On each side of a robot's head a round base piece carries a snap-on ear cover and centres the head's shells, which have 104.4 mm openings there. It seats in a recess of the same diameter, on three bosses for 2.9 mm tapping screws on a 62 mm circle. The cover is 92 mm across, and its rim rests 3 mm above the seat. Its three clips stand out 0.8 mm, furthest at 4.8 mm above the seat, and slope back at 45 degrees above that. Once this piece is on, a screwdriver must still reach down a 31 mm tube in the middle. The cover comes off for service, and two per robot make 300 a year.

I make it a shallow dish, 104 mm across, so it centres the recess and the shells' openings with 0.2 mm of play all round. The clips need an undercut inside the rim. Printed PA12 gives that without a tool, and is tough enough for the cover to come off now and then. It is painted silver.

The floor is 3 mm thick, which puts the cover's rim at its height, and has three 3.4 mm screw holes. A 40 mm hole in the middle leaves the 31 mm tube open.

The rim is 10 mm high, with a bore of 92.4 mm for the cover. At its foot a groove goes 0.9 mm deeper, so the clips spring out fully. The groove's upper side slopes at 45 degrees like the clips, so a firm pull frees the cover. The rim is 5.8 mm wide, and a 4.5 mm radius rounds its outer edge.

CAD program (build123d, mm):

```python
"""Ear ring."""

import math
from build123d import *

EAR_D = 104
EAR_DOME_D = 92
CLEAR = {3: 3.4, 4: 4.5, 5: 5.5, 6: 6.6}
EAR_SCREWS = 62


def polar(radius, angle):
    return radius * math.cos(math.radians(angle)), radius * math.sin(math.radians(angle))


def circle_of(diameter, count, start=0):
    return [polar(diameter / 2, start + 360 * k / count) for k in range(count)]


r, seat = EAR_D / 2, EAR_DOME_D / 2 + 0.2
with BuildPart() as p:
    with BuildSketch(Plane.XZ) as s:
        Polygon((20, 0), (r, 0), (r, 10), (seat, 10), (seat, 5.6), (seat + 0.9, 4.7), (seat + 0.9, 3), (20, 3), align=None)
        fillet(s.vertices().sort_by_distance((r, 10, 0))[0], 4.5)
    revolve(axis=Axis.Z)
    with Locations(*circle_of(EAR_SCREWS, 3)):
        Hole(CLEAR[3] / 2)

result = p.part
```
